A sprung castor hangs on a round stem that slides in a fixed sleeve. When the truck is jacked up, something on top of the stem must land on the sleeve and keep the castor from dropping out. Please design that stop.

The stem's top is flat, 30 mm across, with an M10 thread in its centre for a cap screw with a 16 mm head. In normal running this face stands 3 mm above the sleeve's end. The sleeve's end face is a ring from 35.2 to 50.8 mm diameter, concentric with the stem. Directly above the sleeve's end is a round hole of 44 mm, in which the stop moves up and down.

At the stop the spring still pushes with 0.8 kN, and the castor's weight adds a little. Floor damp reaches it. Yearly need: 300.

The stop has to reach over the sleeve's inner edge at 35.2 mm and still slide in a 44 mm hole. An outside diameter of 42 mm does both: it overlaps the sleeve by 3.4 mm all round and keeps 1 mm to the hole.

The sleeve pushes up near the rim while the screw head holds the middle, so the ring bends like a small plate. With 0.8 kN acting 11 mm outside the head's edge, a thickness of 4.76 mm sees about 46 MPa. S355 takes that easily, with reserve for a truck that is jacked up roughly.

The bore is 11 mm, the normal clearance for M10. Since both faces are flat and no fit is needed, the ring is laser cut from plate and used as cut, without turning. Zinc plating protects it from the damp.

The part in CadQuery (millimetres):

```python
"""Strut washer."""

import cadquery as cq

T5 = 4.76
CLEAR = {3: 3.4, 4: 4.5, 5: 5.5, 6: 6.6, 8: 9, 10: 11, 12: 13.5, 16: 17}
STRUT_WASHER_D = 42

bore = CLEAR[10]
d = STRUT_WASHER_D
high = T5

result = cq.Workplane("XY").circle(d / 2).circle(bore / 2).extrude(high)
```
